- Locks a glued mortise-and-tenon joint on the front of an oak sideboard, and shows as an ornament.
- Datum: the post's front face. The post is 32 thick; the tenon lies from 10 to 22 behind the face.
- Hole: 6.0 mm, through post and tenon. The tail must not stand out behind the post.
- Neighbouring peg: 29 mm away, centre to centre. Nearest edge of the post: 26.5 mm.
- Load if the glue lets go: 85 N across the peg, from dragging the empty cabinet.
- Driven once with a mallet, with glue.
- 1600 a year.

A plain dowel would hold the joint, but the front wants a visible head, so I turn the peg from oak rod with the grain along it. The shank is 5.95 mm, an easy glue fit in the 6 mm hole. It is 30 mm long: 8 mm past the tenon, so both walls of the post support it, and 2 mm short of the post's back. That puts the peg in double shear, 85 / (2 × 27.8) = 1.5 MPa.

The head is 11 mm across, domed 3.5 mm high. It covers the hole's rim, stops the peg at depth and leaves 18 mm between neighbouring heads. A 1 mm lead at the tip finds the tenon's hole if the two are slightly out of line. At 1600 a year, turning shank and head is quick work.

The part in CadQuery (millimetres):

```python
"""Peg."""

import math

import cadquery as cq

PEG_HEAD = 11
PEG_RISE = 3.5
DOME_R = ((PEG_HEAD / 2) ** 2 + PEG_RISE ** 2) / (2 * PEG_RISE)
PEG_D, PEG_L, PEG_LEAD = 6, 30, 1  # shank
PLAY = 0.05

r = (PEG_D - PLAY) / 2
half_angle = math.asin(PEG_HEAD / 2 / DOME_R) / 2  # middle of the dome's arc
dome_mid = (
    DOME_R * math.sin(half_angle),
    PEG_RISE - DOME_R + DOME_R * math.cos(half_angle),
)

result = (
    cq.Workplane("XZ")
    .moveTo(0, -PEG_L)
    .lineTo(r - PEG_LEAD, -PEG_L)
    .lineTo(r, PEG_LEAD - PEG_L)
    .lineTo(r, 0)
    .lineTo(PEG_HEAD / 2, 0)
    .threePointArc(dome_mid, (0, PEG_RISE))
    .close()
    .revolve(360, (0, 0, 0), (0, 1, 0))
)
```
